Behind 28 magnets, each 5.5 mm wide and 10 mm long, a motor needs a ring that closes their magnetic circuit and holds them against spin at 6,482 rpm. The magnets' backs lie at a diameter of 66.6 mm. Measured from the top of the fixed rim below, they run from 1.6 to 11.6 mm, and the cap's seat is at 13.2. The cap enters from above with a spigot of 66.68 mm diameter, 2.8 mm long, whose last 1.2 mm is cut into fingers that stand between the magnets. Each pole sends about 45 µWb round the circuit. Nothing may stand outside 76 mm, every gram at this radius counts, and rain gets in. The need is 3,000 a year.

The ring must be magnetic steel, and flux sets its wall. Half a pole's flux passes each section: 22.5 µWb / (1.1 × 12.7 mm²) = 1.6 T. Much less wall would saturate, and more would only add mass, so I take 1.1 mm, which makes the outside 68.8 mm and the mass about 23 g.

The height of 12.7 mm leaves a 0.5 mm running gap above the fixed rim. The bore is 66.6 mm, so the spigot presses by 0.08 mm. Even if the spigot didn't yield at all, hoop stress at room temperature would be 0.08 / 66.6 × 210,000 = 252 MPa, below the 355 MPa of S355. Chamfers of 0.3 mm at the bore lead the spigot in. I turn and bore the ring from tube in one chucking, so that the thin wall is even, and plate it with black zinc against rust.

The part in FreeCAD (millimetres):

```python
"""Rotor ring. Heights run up from its lower face, which is 0.5 above the top of the fixed rim."""

import FreeCAD as App
import Part
from FreeCAD import Vector

MOTOR_R = 34.4
LEAD_IN = 0.3  # chamfer where pieces go together
EDGE = 0.2  # broken edge
RING_H = 12.7
RING_BORE = 66.6


def circles(shape, radius):
    return [e for e in shape.Edges
            if isinstance(e.Curve, Part.Circle) and abs(e.Curve.Radius - radius) < 1e-4]


ring = Part.makeCylinder(MOTOR_R, RING_H)
ring = ring.cut(Part.makeCylinder(RING_BORE / 2, RING_H))
ring = ring.makeChamfer(EDGE, circles(ring, MOTOR_R))
ring = ring.makeChamfer(LEAD_IN, circles(ring, RING_BORE / 2))

result = ring
Part.show(result)
```
